Our companion cat should notice a hand stroking its back. Please design the sensing patch for the capacitive input.

It goes inside the coat, directly against the backing of 1.5 mm pile cloth. Datum: middle of the head, on the centre line; y runs back. The back is a smooth curve here, about 160 mm wide, and two fur panels meet in a seam along its centre line. The patch is sewn to both. The panels' 6 mm allowances turn inward along the seam. It runs from y 48 to y 150, and 100 mm of it stays open until the coat has been turned right side out and filled with fibre. Then it is sewn shut, and the patch can no longer be reached from inside. One thin lead arrives about 20 mm to the left of the seam at y 140. It is soldered to a stick-on copper dot, 4 mm across, on the patch's inner face. Loose fibre lies underneath.

Nobody should feel the patch through the fur, and it must bend with every squeeze. Dry rooms only. Quantity: 20,000 a year.

Metal foil would crease and crackle under a hand, so the patch is nickel-coated polyester cloth, 0.5 mm thick. It conducts over its whole face and bends with the fur.

It measures 52 mm across the back and 30 mm along it, from y 118 to y 148, centred on the seam. A stroke runs along the spine. A palm 80 mm wide still covers part of the patch when it passes up to about 60 mm off centre, so more width would bring little. The patch follows the curve of the back and lies flat against the backing, which keeps the distance to the hand at the fur's own 1.5 mm. Only over the seam do the turned-in allowances lie between, 12 mm wide together, and make it about 3 mm.

The copper dot at 20 mm from the centre line falls 4 mm inside the patch's edge and clear of the seam. The blank is a plain rectangle, made with one cut. It can't be stitched all round at once: sewn to both panels, it would close 30 mm of the 100 mm opening through which the coat is turned and filled. So only its left half is machine-sewn at first, and the right half stays folded back. Once the fibre is in, that half is laid under the right panel and tacked to it by hand from outside, through the pile, as the seam is closed.

The model, in build123d:

```python
"""Back electrode, in its place in the cat.

The origin is on the floor, under the middle of the head; y runs back and z up.
The surface carries the waves of the fur's locks, up to about 3 mm high. The cloth itself is cut flat and has none.
"""

import functools
import math
from build123d import *

FUR = 1.5  # polyester pile cloth: backing and laid pile
BUST = [  # breast, ruff and head, from the floor up
    (-12, -66, 66, -54, 50, 0, 2.3), (8, -74, 74, -66, 60, 0, 2.3), (36, -82, 82, -68, 70, 0, 2.3),
    (56, -88, 88, -68, 79, 0, 2.3), (72, -93, 93, -69, 85, 0, 2.3), (90, -93, 93, -68, 86, 0, 2.3),
    (106, -90, 90, -65, 83, 0, 2.3), (128, -88, 88, -64, 75, 0, 2.3), (150, -83, 83, -62, 69, 0, 2.3),
    (166, -76, 76, -60, 65, 0, 2.35), (182, -67, 67, -55, 59, 0, 2.4), (198, -57, 57, -46, 50, 0, 2.4),
    (210, -47, 47, -34, 39, 0, 2.4), (217, -36, 36, -22, 27, 1, 2.3), (220, -21, 21, -12, 16, 2, 2.1), (221, -2, 2, 1, 3, 2, 2)]
FORELEG = [  # paw to elbow
    (-127, 45, 49, 23, 27, 25, 2), (-126, 38, 55, 17, 33, 25, 2), (-123, 30, 60, 10, 37, 23, 2), (-118, 25, 64, 5, 41, 22, 2.1),
    (-107, 20, 70, -3, 46, 21, 2.2), (-97, 20, 72, -5, 47, 20, 2.2), (-89, 22, 79, -9, 48, 17, 2.2),
    (-80, 22, 96, -15, 53, 12, 2.2), (-64, 12, 113, -20, 63, 10, 2.3), (-42, -8, 124, -26, 80, 12, 2.4),
    (-14, -30, 127, -30, 98, 15, 2.5), (12, -32, 121, -28, 102, 18, 2.5), (36, -24, 107, -24, 95, 20, 2.4),
    (58, -12, 88, -14, 79, 22, 2.3), (78, 2, 62, 2, 56, 26, 2.1), (88, 18, 32, 22, 36, 28, 2)]
TRUNK = [  # shoulders to the root of the tail
    (-10, -66, 66, -18, 112, 36, 2.3), (40, -80, 80, -24, 126, 36, 2.4), (90, -80, 80, -28, 118, 34, 2.4),
    (140, -79, 79, -28, 108, 24, 2.3), (195, -80, 80, -26, 109, 32, 2.35), (240, -75, 75, -22, 106, 42, 2.5),
    (268, -63, 63, -16, 99, 46, 2.7), (283, -47, 47, 10, 93, 54, 2.5), (292, -28, 28, 35, 90, 62, 2.05), (297, -17, 17, 46, 80, 63, 2)]
HIND_LEG = [  # toes to the back of the haunch
    (100, 61, 63, 14, 16, 15, 2), (103, 48, 80, 4, 25, 15, 2), (112, 34, 96, -5, 32, 14, 2.2),
    (126, 18, 104, -10, 37, 13, 2.3), (142, 8, 106, -12, 44, 15, 2.2), (157, 4, 107, -12, 57, 20, 2.2),
    (177, 4, 111, -13, 73, 28, 2.4), (205, 6, 114, -13, 82, 31, 2.4), (234, 6, 107, -13, 82, 32, 2.4),
    (252, 12, 92, -9, 74, 33, 2.3), (263, 20, 68, 6, 58, 33, 2.1), (267, 38, 44, 30, 36, 33, 2)]
TAIL = [  # root to tip
    (310, -22, 22, 41, 85, 63, 2), (335, -25, 25, 39, 89, 64, 2), (380, -29, 29, 38, 96, 67, 2), (440, -30, 30, 38, 101, 69, 2),
    (490, -28, 28, 40, 102, 71, 2), (525, -22, 22, 48, 97, 72, 2), (547, -14, 14, 58, 88, 73, 2), (557, -7, 7, 66, 80, 73, 2), (560, -1, 1, 72, 74, 73, 2)]
EYE_X, EYE_Z, EYE_SEAT = 23.5, 149, -61
NOSE_Z, NOSE_SEAT = 127, -78
EAR_AT, EAR_SPREAD, EAR_LEAN = (47, -20, 196), 36, 14  # middle of the ear's opening at its foot; tilt outward and forward
SOLE_AT, SOLE_ROLL, SOLE_TOE = (31, -106, 11.5), 46, 12  # the paws are rolled onto their outer edges
MOUNDS = [(0, 124, 42, 34, 5), (12.5, 118, 20, 15, 6), (0, 107, 20, 11, 2.5), (0, 138, 22, 30, 1.2), (46, 128, 28, 26, 2)]
MOUTH = [(0, 121), (0, 113), (5, 110), (12, 109), (19, 111), (24, 115), (26, 119)]  # the thread's path, x and z
MOUTH_DEEP, MOUTH_WIDE = 1.5, 3.5
LOCK_LONG, LOCK_HIGH = 56, 3.2  # the long pile falls in locks


def ease(value, low, high):
    """0 at low, 1 at high, smooth between."""
    t = min(max((value - low) / (high - low), 0), 1)
    return t * t * (3 - 2 * t)


def even(rows, count):
    """Rows at even steps, on curves that pass through the given ones and never overshoot them."""
    steps = [math.hypot(b[0] - a[0], max(abs(v - u) for u, v in zip(a[1:5], b[1:5]))) for a, b in zip(rows, rows[1:])]
    rates = [[(v - u) / h for u, v in zip(a, b)] for a, b, h in zip(rows, rows[1:], steps)]
    slopes = [rates[0], *([2 * p * q / (p + q) if p * q > 0 else 0 for p, q in zip(a, b)] for a, b in zip(rates, rates[1:])), rates[-1]]
    out = []
    for i in range(count):
        s, k = i * sum(steps) / (count - 1), 0
        while k < len(steps) - 1 and s > steps[k]:
            s, k = s - steps[k], k + 1
        t, h = s / steps[k], steps[k]
        out.append([(1 + 2 * t) * (1 - t) ** 2 * a + t * (1 - t) ** 2 * h * p + t * t * (3 - 2 * t) * b + t * t * (t - 1) * h * q
                    for a, b, p, q in zip(rows[k], rows[k + 1], slopes[k], slopes[k + 1])])
    return out, sum(steps)


def ring(row, turns, upright):
    """Points round one row. They start at the back of an upright pad, and under a lying one."""
    s, a0, a1, b0, b1, mid, n = row
    points = []
    for t in turns:
        across, deep = math.sin(t), math.cos(t) if upright else -math.cos(t)
        r = (abs(across) ** n + abs(deep) ** n) ** (-1 / n)
        a, b = (a0 + a1) / 2 + (a1 - a0) / 2 * r * across, mid + (b1 - mid if deep > 0 else mid - b0) * r * deep
        points.append((a, b, s) if upright else (a, s, b))
    return points


def swell(rings, heights):
    """The rings moved out along the surface's normal. The first and last stay flat."""
    out, last = [], len(rings) - 1
    for i, points in enumerate(rings):
        moved = []
        for j, p in enumerate(points):
            u = [b - a for a, b in zip(points[j - 1], points[(j + 1) % len(points)])]
            v = [b - a for a, b in zip(rings[max(i - 1, 0)][j], rings[min(i + 1, last)][j])]
            normal = (v[1] * u[2] - v[2] * u[1], v[2] * u[0] - v[0] * u[2], v[0] * u[1] - v[1] * u[0])
            scale_by = heights(i, j, p) / math.hypot(*normal)
            moved.append(tuple(a + b * scale_by for a, b in zip(p, normal)))
        if i in (0, last):
            along = min(range(3), key=lambda k: max(p[k] for p in points) - min(p[k] for p in points))
            level = sum(p[along] for p in moved) / len(moved)
            moved = [(*p[:along], level, *p[along + 1:]) for p in moved]
        out.append(moved)
    return out


def lock(across, along, count):
    """Height, 0 to 1, of the locks at a place on a pad with count of them round it: across is 0 to 1, along is in mm with the nap."""
    course, high = along / (LOCK_LONG / 2), 0
    for row in range(math.floor(course) - 2, math.floor(course) + 2):
        place = abs(across - 0.5) * count - row % 2 / 2
        for column in range(math.floor(place) - 1, math.floor(place) + 3):
            odd, odder = (row * 0.377 + column * 0.618) % 1, (row * 0.755 + column * 0.293) % 1  # no two locks are alike
            t = (course - row - 0.6 * (odd - 0.5)) / 2
            if 0 < t < 1:
                side = (place - column - 0.3 * (odder - 0.5) * (2 * t - 0.5)) / (0.8 - 0.3 * t)
                high += (ease(t, 0, 0.72) * ease(t, 1, 0.72) * ease(abs(side), 1, 0) * (0.7 + 0.3 * odder)) ** 2
    return math.sqrt(high)


def seat(p, plane, flat, fade, behind=24):
    """Draws a point onto a flat seat: wholly within flat of its middle, not at all beyond fade or from further behind it."""
    origin, normal = plane
    offset = [a - b for a, b in zip(p, origin)]
    high = sum(a * b for a, b in zip(offset, normal))
    away = math.sqrt(max(sum(a * a for a in offset) - high * high, 0))
    pull = ease(away, fade, flat) * ease(high, 24, 14) * ease(-high, behind, behind - 10)
    return tuple(a - b * high * pull for a, b in zip(p, normal))


EAR = Pos(*EAR_AT) * Rot(0, EAR_SPREAD, 0) * Rot(EAR_LEAN, 0, 0)
SOLE = Pos(*SOLE_AT) * Rot(0, 180 + SOLE_ROLL, 0) * Rot(SOLE_TOE, 0, 0)
EAR_SEAT = (tuple((EAR * Pos(0, 5, 0)).position), tuple(Plane(EAR).z_dir))
SOLE_SEAT = (SOLE_AT, tuple(Plane(SOLE).z_dir))


def face(p):
    """A point of the bust with muzzle, cheeks, chin, mouth and the seats of eyes, nose and ears."""
    x, y, z = abs(p[0]), p[1], p[2]
    if y < 0:
        for mx, mz, wide, tall, high in MOUNDS:
            y -= high * sum(ease(math.hypot((x - side) / wide, (z - mz) / tall), 1.15, 0) for side in (mx, -mx))
        near = 99
        for (ax, az), (bx, bz) in zip(MOUTH, MOUTH[1:]):
            t = min(max(((x - ax) * (bx - ax) + (z - az) * (bz - az)) / ((bx - ax) ** 2 + (bz - az) ** 2), 0), 1)
            near = min(near, math.hypot(x - ax - t * (bx - ax), z - az - t * (bz - az)))
        y += MOUTH_DEEP * ease(near, MOUTH_WIDE * 1.3, 0)
    x, y, z = seat((x, y, z), ((EYE_X + 1.5, EYE_SEAT, EYE_Z), (0, -1, 0)), 10, 24)
    x, y, z = seat((x, y, z), ((0, NOSE_SEAT, NOSE_Z), (0, -1, 0)), 6, 14)
    x, y, z = seat((x, y, z), EAR_SEAT, 20, 38)
    return math.copysign(x, p[0]), y, z


def bust_pile(p):
    x, y, z = p
    shorn = ease(math.hypot(x / 1.25, z - 146), 66, 40) * ease(y, -10, -35)
    ear = ease(math.dist((abs(x), y, z), EAR_SEAT[0]), 40, 24)
    return (1 - shorn) * (1 - ear) * 1.25 * ease(z, 212, 100) * (1 - 0.4 * ease(y, 0, 50))


PADS = {
    "bust": (BUST, True, 92, 144, 0.42, 38, face, bust_pile),
    "foreleg": (FORELEG, False, 52, 72, 0.4, 24, lambda p: seat(p, SOLE_SEAT, 14, 24, 10), lambda p: ease(p[1], -88, -62) * ease(p[1], 70, 30) * ease(p[0], 25, 55) * ease(p[2], 92, 62)),
    "trunk": (TRUNK, False, 44, 72, 0.45, 24, lambda p: p, lambda p: 0.9 * ease(p[1], 286, 262)),
    "hind leg": (HIND_LEG, False, 38, 52, 0.35, 16, lambda p: p, lambda p: 0.9 * ease(p[1], 135, 160) * ease(p[1], 268, 250)),
    "tail": (TAIL, False, 42, 40, 0, 12, lambda p: p, lambda p: ease(p[1], 320, 345) * ease(p[1], 554, 528)),
}


@functools.cache
def pad_rings(name, depth, locks=True):
    """The sections of a pad, depth under the outside of the fur."""
    rows, upright, count, round_count, crowd, lock_count, shape, pile = PADS[name]
    if not locks:
        count, round_count = count // 2, round_count // 2
    rows, length = even(rows, count)
    turns = [t + crowd * math.sin(t) for t in (2 * math.pi * j / round_count for j in range(round_count))]
    rings = [[shape(p) for p in ring(row, turns, upright)] for row in rows]
    if locks:
        along = lambda i: length * (1 - i / (count - 1) if upright else i / (count - 1))
        rings = swell(rings, lambda i, j, p: LOCK_HIGH * pile(p) * ease(p[2], 2, 14) * lock(turns[j] / 2 / math.pi, along(i), lock_count))
    return swell(rings, lambda i, j, p: -depth) if depth else rings


@functools.cache
def pad(name, depth, locks=True):
    """A pad as one solid, lofted through its sections."""
    first, *rings = pad_rings(name, depth, locks)
    close = [tuple(a + (b - a) * 0.2 for a, b in zip(p, q)) for p, q in zip(first, rings[0])]  # this keeps the paw's tip fair
    rings = [first, close, *rings] if name == "foreleg" else [first, *rings]
    return Solid.make_loft([Wire(Edge.make_spline(points, periodic=True, parameters=list(range(len(points) + 1)))) for points in rings])


FAR = 300  # beyond the cat on every side, but for its tail


def zone(x0, x1, y0, y1, z0, z1):
    return Solid.make_box(x1 - x0, y1 - y0, z1 - z0, Plane((x0, y0, z0)))


CLOTH = 0.5
PATCHES = {  # the pad that each lies on, and its edges there
    "crown": ("bust", (-18, 18, -34, -4, 200, FAR)),
    "breast": ("bust", (-20, 20, -FAR, 0, 58, 90)),
    "back": ("trunk", (-26, 26, 118, 148, 90, FAR))}
name = "back"

on, edges = PATCHES[name]
with BuildPart() as patch:
    add(pad(on, FUR) & zone(*edges))
    add(pad(on, FUR + CLOTH), mode=Mode.SUBTRACT)

result = patch.part
```
